Inside a vacuum vessel for crystal growth, liquid nitrogen fills the 10 mm gap between two upright cylindrical skirts, each 2 mm thick: the inner one is 522 mm inside, the outer one 550 mm outside. This part lines a passage through both, along a horizontal radial axis on which each skirt has a 70.3 mm hole, bored to its own sleeve as measured with 0.3 mm of room, and keeps 2.5 bar of nitrogen out of the vacuum at 77 K and through bakes at 200 °C. A shutter blade 54 mm wide, its underside 4.5 mm below the axis, slides through without touching; 40 are needed a year.

The part is a short pipe with nitrogen outside and vacuum inside, welded to both skirts. I saw it from 70 × 2 mm tube in 316L, which welds to the skirts, stays tough at 77 K and can be electropolished with them. The pressure asks little of the wall: 0.25 MPa × 35 / 2 = 4.4 MPa.

The 66 mm bore leaves 5.6 mm beside the blade's lower edges.

Both ends are milled to the skirts' curves and stand 1 mm proud of them, which gives each weld an even lip to melt. A square inner end would not do: set 1 mm proud in the middle, it would lie 1.4 mm below the skirt's face at its sides, in sheet only 2 mm thick. The wall is 16 mm long at any one place, but both ends curve the same way, so the sleeve measures 276 − √(260² − 35²) = 18.4 mm from end to end, and the blank must be sawn longer than that.

The model, in CadQuery:

```python
"""Shutter sleeve."""

import cadquery as cq

CF63_TUBE, CF63_WALL = 70, 2
SHUTTER_R, SHUTTER_Z = 426, 1028
SHROUD_OUT = 275
SHROUD_RING_T = 6
SHROUD_Z = 1075
SKIRT_Z = 800
SKIRT_IN = 261
SKIRT_TOP = SHROUD_Z - SHROUD_RING_T
SLEEVE_PROUD = 1  # the port sleeves stand this far past each skin, for their welds
PORT_DEPTH = 140  # from the seal face to well inside the wall


def skirt_band(z0, z1):
    """What closes the room between the skirts stands a little past both."""
    # in the port's frame: the seal face at z = 0, the shroud's axis along y
    return (
        cq.Workplane("XZ", origin=(0, z1 - SHUTTER_Z, -SHUTTER_R))
        .circle(SHROUD_OUT + SLEEVE_PROUD)
        .circle(SKIRT_IN - SLEEVE_PROUD)
        .extrude(z1 - z0)
    )


liner = (
    cq.Workplane("XY")
    .circle(CF63_TUBE / 2)
    .circle(CF63_TUBE / 2 - CF63_WALL)
    .extrude(-(PORT_DEPTH + 60))
    .intersect(skirt_band(SKIRT_Z, SKIRT_TOP))
)

result = liner
```
